- Job: hold a 44 g quadcopter on its display stand so that it lifts straight off.
- Datum: centre of the stand's top plate, z up, the aircraft's tail toward +y.
- Stand: a spigot, 9 mm across and 4 mm high, at the datum.
- Aircraft: its flat belly rests at z = 14.5 mm. The belly is 23.1 x 33.4 mm at the bottom, centred at y = 4.7 mm, with 2.2 mm rounded edges and 1 degree of draft.
- A battery tongue, 10 mm wide, runs level with the belly and sticks out behind it to y = 26 mm. It must not be bent upward.
- Load: 0.43 N down, and light sideways knocks.
- Room: keep under 45 mm long and 32 mm wide, clear of the aircraft's arms above z = 20 mm, and of its hull and lens housing, which overhang the belly's front end from z = 18.4 mm up.
- Transparent, like the rest of the stand.
- 20,000 needed yearly.

The aircraft must lift off freely but not slide off, so the top is a shallow tray with a 3 mm rim. The pocket's walls lean out by 5 degrees and leave about 0.5 mm a side at the rim, so the belly finds its place without aiming. The rear rim has a 12 mm gap, because the battery tongue would otherwise land on it.

Below the tray, a funnel narrows from 22 mm across to a ring of 12.4 mm on the stand. It is hollow right through. This keeps the walls near 1.6 mm and lets one core form both pocket and funnel. The belly rests on the tray's floor at its two front corners and behind the opening.

The 9.2 mm bore fits over the spigot with 0.1 mm all round for adhesive, and has a small lead-in. Clear PC, injection moulded and parted at the rim, matches the see-through stand.

The model, in build123d:

```python
"""Saddle. A funnel under a tray whose rim holds the aircraft's belly on all four sides."""

from build123d import *

DRAFT = 1
SEAM_Z = 121
WALL = 1.05
BAY_W, BAY_H, BAY_FRONT, BAY_ROOF = 21.1, 9, -11, -2.4
BAY_Z = BAY_ROOF - WALL - BAY_H / 2
BELLY_Z, BELLY_REAR = BAY_Z - BAY_H / 2 - WALL, 21.5
BELLY_W, BELLY_L, BELLY_Y = BAY_W + 2 * WALL + 0.3, BELLY_REAR - BAY_FRONT + WALL + 0.3, (BAY_FRONT - WALL + BELLY_REAR) / 2
TONGUE_W = 10
STAND_WALL = 1.6
CRADLE_Z = SEAM_Z - 28
SPIGOT_D = 9
SPIGOT_H = 4
SADDLE_R, SADDLE_RIM, SADDLE_PLAY = 11, 3, 0.2


def turned(*corners):
    """A solid of revolution about Z from corners (r, z), or (r, z, fillet radius)."""
    with BuildPart() as part:
        with BuildSketch(Plane.XZ) as section:
            Polygon(*[c[:2] for c in corners], align=None)
            for r, z, radius in (c for c in corners if len(c) == 3):
                fillet(section.vertices().sort_by_distance((r, z, 0))[0], radius)
        revolve(axis=Axis.Z)
    return part.part


def tapered(length, width, root, tip, radius=0, draft=DRAFT):
    """A drafted block about Z, length by width at its root and smaller at its tip."""
    with BuildPart() as block:
        with BuildSketch(Plane.XY.offset(root) if tip > root else Plane.XY.offset(root).reverse()):
            RectangleRounded(length, width, radius) if radius else Rectangle(length, width)
        extrude(amount=abs(tip - root), taper=draft)
    return block.part


SADDLE_H = SEAM_Z + BELLY_Z - CRADLE_Z
SADDLE_TOP, SADDLE_BORE = SADDLE_H + SADDLE_RIM, SPIGOT_D / 2 + 0.1


def saddle_room():
    """The tray's pocket, the notch for the battery's tongue, and the funnel down to the spigot.."""
    with BuildPart() as room:
        add(turned((0, 0.4), (SADDLE_BORE, 0.4), (SADDLE_BORE + 0.05, SPIGOT_H + 1.7), (SADDLE_R - 0.9, SADDLE_H), (0, SADDLE_H)))
        with Locations((0, BELLY_Y)):
            add(tapered(BELLY_W + 2 * SADDLE_PLAY + 0.3, BELLY_L + 2 * SADDLE_PLAY + 0.3, SADDLE_TOP, SADDLE_H, 2.4, 5))
        with Locations((0, BELLY_REAR)):
            add(tapered(TONGUE_W + 2, 8, SADDLE_TOP, SADDLE_H, draft=5))
    return room.part


grow, under = 2 * (SADDLE_PLAY + STAND_WALL), SADDLE_H - STAND_WALL
with BuildPart() as saddle:
    with Locations((0, BELLY_Y)):
        add(tapered(BELLY_W + grow, BELLY_L + grow, SADDLE_TOP, under, 2.4 + STAND_WALL))
    add(turned((0, 0), (SADDLE_BORE + STAND_WALL, 0), (SADDLE_BORE + STAND_WALL + 0.1, SPIGOT_H + 1), (SADDLE_R, under), (0, under)))
    add(saddle_room(), mode=Mode.SUBTRACT)
    add(turned((0, 0), (SADDLE_BORE + 0.4, 0), (SADDLE_BORE, 0.4), (0, 0.4)), mode=Mode.SUBTRACT)

result = saddle.part
```
